A robot's cabinet, with an arm and a 1000 N deck on top, stands on this sill. In mm from its centre: the body is 1060 x 710, corners R40. Carrier threads M6 lie at (±335, ±80), (±335, ±250), (511, 140), (511, 315); 6 mm dowels at (±335, 0). Steel columns, 30 square, stand at (335, 110), (335, 290), (485, 110), (485, 290), (335, -290), (-335, ±290), and panel posts along the edges. A 16 kg controller needs M6 at (-245, ±150), (185, ±150); there the carrier's top has 14 mm holes, open below. Door pins, 6 mm, stand at (±220, ±334.5). Screw heads below need room at (±150, ±328). Lids 374 x 116 lift out at (115, ±257) and, turned square, (±427, -125); a 76 mm grommet rises at (260, 0). 100 a year, indoors.

Columns and posts are welded on, so the sill is mild steel S235, 4 mm thick and laser-cut. It is 1059 by 709 mm, 0.5 mm inside the body's outline.

What remains between the windows is a frame: a rim 36 to 38 mm wide, and cross bars under the columns, bolts and controller. Round the arm's four columns the bars stay closed on all sides. The large middle window alone saves nearly 8 kg. Windows over the lids are bigger than the lids, so these lift straight out.

One dowel enters a 6.1 mm round hole, the other a slot 12 mm long. Together they fix position and angle, and an error in their spacing does no harm. Bolt holes are 7.6 mm, so the dowels decide. Door pins are pressed into 5.98 mm holes; a laser alone does not hold such a fit, so these are cut small and reamed. The controller gets clinch nuts in 8.7 mm holes, since nobody can hold a nut beneath.

The part in build123d (millimetres):

```python
"""Cabinet sill."""

from build123d import *

LENGTH, WIDTH, CORNER = 1060, 710, 40
END, SIDE = LENGTH / 2, WIDTH / 2
PANEL_T = 1.5
POST_X = 335
MODULE_BOLTS, ARM_END_BOLTS = [(x, y) for x in (-POST_X, POST_X) for y in (-250, -80, 80, 250)], [(511, 140), (511, 315)]
LID_SCREWS = [(x, y) for x in (-150, 150) for y in (-328, 328)]
MODULE_DOWELS, DOWEL_HOLE = [(-POST_X, 0), (POST_X, 0)], 6.1
BAY_X, BAY_Y, BAY_MIDDLE = 427, 257, 115  # the bays for the electrics, at the ends and along the sides
SERVICE_LID = (374, 116)
SERVICE_AT = [(BAY_MIDDLE, way * BAY_Y, 0) for way in (-1, 1)] + [(way * BAY_X, -125, 90) for way in (-1, 1)]  # x, y, turn
BRACKET_HOLE = 19
SILL_T = 4
DOOR_FEET = (-220, 220)
CONTROLLER_X = -30
CONTROLLER_HOLES = (430, 300)
DOWEL_GRIP = 0.02
CLEAR = {2.5: 2.9, 3: 3.4, 4: 4.5, 5: 5.5, 6: 6.6, 8: 9, 10: 11}
CLINCH = {4: (5.4, 7.9, 2), 5: (6.4, 8.7, 2), 6: (8.7, 11, 4)}  # self-clinching nuts: hole, body, height
CUT = Mode.SUBTRACT


def grid(length, width, at=(0, 0)):
    return [(at[0] + i * length / 2, at[1] + j * width / 2) for i in (-1, 1) for j in (-1, 1)]


def rounds(d, low, high, spots=((0, 0),), on=Plane.XY, mode=Mode.ADD):
    with Locations(on.offset((low + high) / 2)), Locations(*spots):
        Cylinder(d / 2, abs(high - low), mode=mode)


def holes(d, low, high, spots=((0, 0),), on=Plane.XY):
    rounds(d, low, high, spots, on, CUT)


def blocks(length, width, low, high, spots=((0, 0),), on=Plane.XY, radius=0, mode=Mode.ADD):
    with BuildSketch(on.offset(low)) as sketch:
        with Locations(*spots):
            RectangleRounded(length, width, radius) if radius else Rectangle(length, width)
    extrude(sketch.sketch, high - low, dir=on.z_dir, mode=mode)


def slots(length, width, low, high, spots, on=Plane.XY, mode=CUT):
    with BuildSketch(on.offset(low)) as sketch:
        with Locations(*spots):
            SlotOverall(length, width)
    extrude(sketch.sketch, high - low, dir=on.z_dir, mode=mode)


def plan(inset, low, high, mode=Mode.ADD):
    """The body's outline, drawn in by inset."""
    blocks(LENGTH - 2 * inset, WIDTH - 2 * inset, low, high, radius=CORNER - inset, mode=mode)


def frame_windows(windows, t):
    for x0, x1, y0, y1 in windows:
        blocks(x1 - x0, y1 - y0, 0, t, [((x0 + x1) / 2, (y0 + y1) / 2)], radius=15, mode=CUT)


def controller_bolts():
    return grid(*CONTROLLER_HOLES, (CONTROLLER_X, 0))


def door_pins():
    return [(x, way * (SIDE - PANEL_T - BRACKET_HOLE)) for way in (-1, 1) for x in DOOR_FEET]


x, y = END - 36, SIDE - 38
with BuildPart() as part:
    plan(0.5, 0, SILL_T)
    frame_windows([(-x, -360, -y, y), (-225, 165, -y, y), (360, x, -y, 85), (360, 462, 135, y), (215, 310, -60, 60)], SILL_T)
    blocks(SERVICE_LID[0] + 6, 2 * (y - BAY_Y), 0, SILL_T, [spot[:2] for spot in SERVICE_AT[:2]], radius=15, mode=CUT)
    holes(DOWEL_HOLE, 0, SILL_T, MODULE_DOWELS[1:])
    slots(12, DOWEL_HOLE, 0, SILL_T, MODULE_DOWELS[:1])
    holes(6 - DOWEL_GRIP, 0, SILL_T, door_pins())
    holes(CLEAR[6] + 1, 0, SILL_T, MODULE_BOLTS + ARM_END_BOLTS)
    holes(12, 0, SILL_T, LID_SCREWS)
    holes(CLINCH[6][0], 0, SILL_T, controller_bolts())

result = part.part
```
